The deck of a small vehicle is a 1.5 mm steel sheet, part of a welded cover. Ribs across it, five to a vehicle and 1,000 a year, must let it bear 60 kg, even if all of it stands on the middle of one.

Measured from the vehicle's centre line:
- the cover's side walls are 223.5 mm out on each side, and meet the deck in a 1.5 mm inner radius;
- the deck's underside is 18 mm above the tops of four 20 mm posts, which stand 175 mm out under the first and last rib;
- M6 rack screws go down through deck and rib into these posts, inside spacer sleeves 12 mm across that stand in the rib;
- under the first rib hangs a circuit board on M3 standoffs at 0 and ±96 mm, set in 4.2 mm holes.

One part number is wanted for all five.

The worst case is 589 N at the middle of a 447 mm span, a moment of 66 N·m. An open channel of this height would see about 280 MPa, too much for mild sheet. I therefore turn the U with its legs up and weld them to the deck, which closes it to a box. The nominal stress falls to about 85 MPa, at the standoff hole in the middle.

The channel is 1.5 mm DC01, the same sheet as the cover, so the two weld well and are coated together. It is 30 mm wide, enough for the 12 mm sleeves and the 20 mm posts, and 18 mm high to fill the gap. Its length of 446.6 mm leaves 0.2 mm at each wall for fitting. The legs' upper end corners are chamfered by 1.5 mm to pass the cover's inner radius.

Every rib has both the 7 mm screw holes and the three standoff holes. The laser cuts them at little cost, and any rib fits any place.

The part in CadQuery (millimetres):

```python
"""Deck rib. Its legs are welded to the deck, which closes it to a box, and its ends to the side walls; pins through the deck's rack holes place the first and the last rib."""

import cadquery as cq

SKIN = 1.5  # covers, small steel brackets
SEAM = 0.2  # between each end of the rib and the cover's side wall
STANDOFF_HOLE = 4.2  # self-clinching M3 standoffs
WIDTH = 450
RACK_X = 175
RACK_HOLE = 7
DECK_RIB_W = 30
DECK_RIB_H = 18
COVER_BOARD_HOLES = [(x, 0) for x in (-96, 0, 96)]

length = WIDTH - 2 * (SKIN + SEAM)

inside = (
    cq.Workplane("XY", origin=(0, 0, SKIN))
    .box(length, DECK_RIB_W - 2 * SKIN, DECK_RIB_H, centered=(True, True, False))
    .edges("|X and <Z")
    .fillet(SKIN)
)

rib = (
    cq.Workplane("XY")
    .box(length, DECK_RIB_W, DECK_RIB_H, centered=(True, True, False))
    .edges("|X and <Z")
    .fillet(2 * SKIN)
    .cut(inside)
    .edges("|Y and >Z")
    .chamfer(SKIN)
)

result = (
    rib.faces("<Z")
    .workplane(origin=(0, 0, 0))
    .pushPoints([(-RACK_X, 0), (RACK_X, 0)])
    .hole(RACK_HOLE)
    .pushPoints(COVER_BOARD_HOLES)
    .hole(STANDOFF_HOLE)
)
```
